Design the sheet from which the two rotor cores of an eight-pole servo motor are stacked. One motor uses 110 of them plus two end sheets, so we need 2.2 million a year. The field in the core ripples as the rotor passes the teeth, at 3000 rpm.

From the shaft's axis: the shaft seat is 22.05 across, with one groove 4.05 wide whose floor is at radius 9.8. Eight magnets per core lie on a radius of 19.03, each 38 degrees wide, and need placing while their adhesive cures. Each core is 28 long and must hold together before it goes on the shaft. The magnets of the two cores must end up 7.5 degrees apart, with one sheet shape for both. Together the cores pass on 7.1 N m.

Two million flat pieces a year mean a stamping. I take electrical steel 0.5 thick, which keeps eddy currents small. The sheet is 38 across, with 8 mm of iron between bore and magnets as the return path.

The 22 bore grips the shaft by 0.05. A tab 4 wide and 1 high enters the groove and carries torque if the grip fades: 7.1 / 0.0105 = 676 N, spread over 56 mm of stack.

The tab lies 3.75 degrees off the middle of a pole. Turn a core over and its poles move to the other side of the tab, so the two cores stand 7.5 degrees apart with one die.

Eight pips on the rim, 2.1 wide and 0.6 high, place the magnets. The gap between two magnets is 2.3 there, so each has about 0.1 of play. Four half-sheared buttons, 1.5 across on a radius of 15, lock each sheet into the next.

The model, in OpenSCAD:

```openscad
// Rotor lamination.

$fn = 180;
eps = 0.01;

SHEET = 0.5;
LOCK_D = 1.5;
LOCK_H = 0.25;
POLES = 8;
STAGGER = 7.5;
CORE_D = 38;
CORE_BORE = 22;
PIP_W = 2.1;
PIP_H = 0.6;
TAB_W = 4;
TAB_H = 1;
TAB_R = 0.3;
ROTOR_LOCKS = 4;
ROTOR_LOCK_R = 15;

// A round sheet with a pip between each two magnets. The tab in its bore lies
// half the stagger off a pole, so the second core goes on turned over.
module rotor_outline() {
    difference() {
        union() {
            circle(d = CORE_D);
            for (k = [0 : POLES - 1])
                rotate(180 / POLES - STAGGER / 2 + 360 * k / POLES)
                    translate([CORE_D / 2, 0])
                        square([2 * PIP_H, PIP_W], center = true);
        }
        circle(d = CORE_BORE);
    }
    translate([CORE_BORE / 2, 0])
        offset(r = TAB_R)
            square([2 * TAB_H - 2 * TAB_R, TAB_W - 2 * TAB_R], center = true);
}

module at_locks() {
    for (k = [0 : ROTOR_LOCKS - 1])
        rotate(360 * k / ROTOR_LOCKS)
            translate([ROTOR_LOCK_R, 0, 0])
                children();
}

difference() {
    union() {
        linear_extrude(SHEET) rotor_outline();
        at_locks() cylinder(d = LOCK_D, h = SHEET + LOCK_H);
    }
    at_locks()
        translate([0, 0, -eps])
            cylinder(d = LOCK_D, h = LOCK_H + eps);
}
```
